- In a lifting clamp, this pin takes the hook's pull from an eye and hands it to two links, while it slides 40 mm in a straight line.
- Eye: 18 mm thick, in the middle, with a 14 mm bore.
- Links: 5 mm thick, 19 mm apart inside, with 14 mm bores.
- Guides: a groove in each of two walls, 10.4 mm wide and 5 mm deep; the walls are 30 mm apart.
- Way in: a 14.2 mm hole through one wall, at the end of its groove, out of reach in service.
- Pull: 9.8 kN along the grooves. The slanting links add up to 6.8 kN square to them, shared by both. Double at proof.
- Greased, with grit about.

The pin has to fill 14 mm bores and yet run in 10.4 mm grooves. Ends turned down to 10 mm would do, but would touch the groove along a line only. I mill two flats on each end instead, 10 mm apart and 5 mm long. Each bears on about 9.6 × 4 mm, so the thrust presses with 3,400 / 38 = 89 MPa.

The flats begin just outside the links, which therefore sit on the full 13.85 mm. Their inner corners have a 0.5 mm radius, where the thrust bends the ends.

The pin is 39 mm long. The groove floors lie 40 mm apart and keep it in, so it needs no clip, and it still passes through the 14.2 mm hole. Between the links it bends with about 160 MPa at rated load. It is 42CrMo4, turned, milled, hardened against wear and ground.

The model, in CadQuery:

```python
"""Slide pin."""

import cadquery as cq

EDGE = 0.5
PIN_PLAY = 0.15
SLIDE_BORE, SLIDE_PIN, FLATS, FLAT_L = 14, 39, 10, 5  # the pin slides on the flats at its ends


def pin(d, length, edge=EDGE):
    """A chamfered pin along Z, about its middle."""
    return cq.Workplane("XY").cylinder(length, d / 2).edges("%CIRCLE").chamfer(edge)


flats = (
    cq.Workplane("YZ")
    .rarray(2 * FLATS, SLIDE_PIN, 2, 2)
    .box(FLATS, 2 * FLAT_L, 2 * SLIDE_BORE)
    .edges("|X")
    .fillet(EDGE)
)

slide = pin(SLIDE_BORE - PIN_PLAY, SLIDE_PIN).cut(flats)

result = slide
```
